Please design the clear cover for the position light under each motor of a six-rotor drone. We need 600 a year.

The light sits in a round motor housing, 46 mm across. Take the housing's flat lower face as datum. A 35 mm bore runs up from it, and a circuit board with lamps closes the bore with its lower face 3 mm above the datum. An O-ring, 31 mm bore and 1.5 mm cord, lies against the board's edge. Your part must squeeze it to 1.2 mm, which also holds the board up. The housing has two M2.5 threads, 20.2 mm either side of the centre.

The light must show below and to the sides. Expect rain, grit thrown up on landing, −15 to 45 °C, and condensation inside, which must get out.

The cover has to pass light, take knocks and press a seal, so I choose polycarbonate: it is clear and doesn't shatter like acrylic. It is round, and 600 a year don't pay for a mould, so it is turned. The tool leaves polycarbonate matt, so the disc's two faces and its edge are then polished clear.

A 2.5 mm disc covers the housing's full 46 mm. From it a ring rises into the bore. The O-ring's top is 3 mm up and it is to be 1.2 mm high, so the ring is 1.8 mm tall. It runs from 30.8 to 34.8 mm in diameter, which supports the whole cord and leaves 0.1 mm all round in the bore. The disc meets the housing's face, so the screws can't crush the seal further.

Two 2.7 mm holes match the threads. They lie outside the O-ring, so they need no seal of their own. A 2 mm hole in the middle of the flat floor drains condensation. The disc's lower edge and the ring's upper outer edge have 0.3 mm chamfers.

CAD program (CadQuery, mm):

```python
"""Light lens."""

import cadquery as cq

TUBE = 22
POD_D = 46
POD_LEDGE = 35
POD_LEDGE_Z = -7
DRAIN_D = 2
LENS_T = 2.5
LENS_SCREW_R = 20.2
LIGHT_T = 1.0
LIGHT_SEAL_GAP = 1.2
M25_FREE = 2.7

r, rim, seat = POD_D / 2, POD_LEDGE / 2 - 0.1, TUBE / 2 + POD_LEDGE_Z - LIGHT_T - LIGHT_SEAL_GAP
lens = (
    cq.Workplane("XZ")
    .polyline([(0, -LENS_T), (r - 0.3, -LENS_T), (r, 0.3 - LENS_T), (r, 0), (rim, 0), (rim, seat - 0.3), (rim - 0.3, seat), (rim - 2, seat), (rim - 2, 0), (0, 0)])
    .close()
    .revolve(360, (0, 0, 0), (0, 1, 0))
    .copyWorkplane(cq.Workplane("XY"))
    .hole(DRAIN_D, LENS_T)
    .pushPoints([(0, s * LENS_SCREW_R) for s in (1, -1)])
    .hole(M25_FREE, LENS_T)
)

result = lens
```
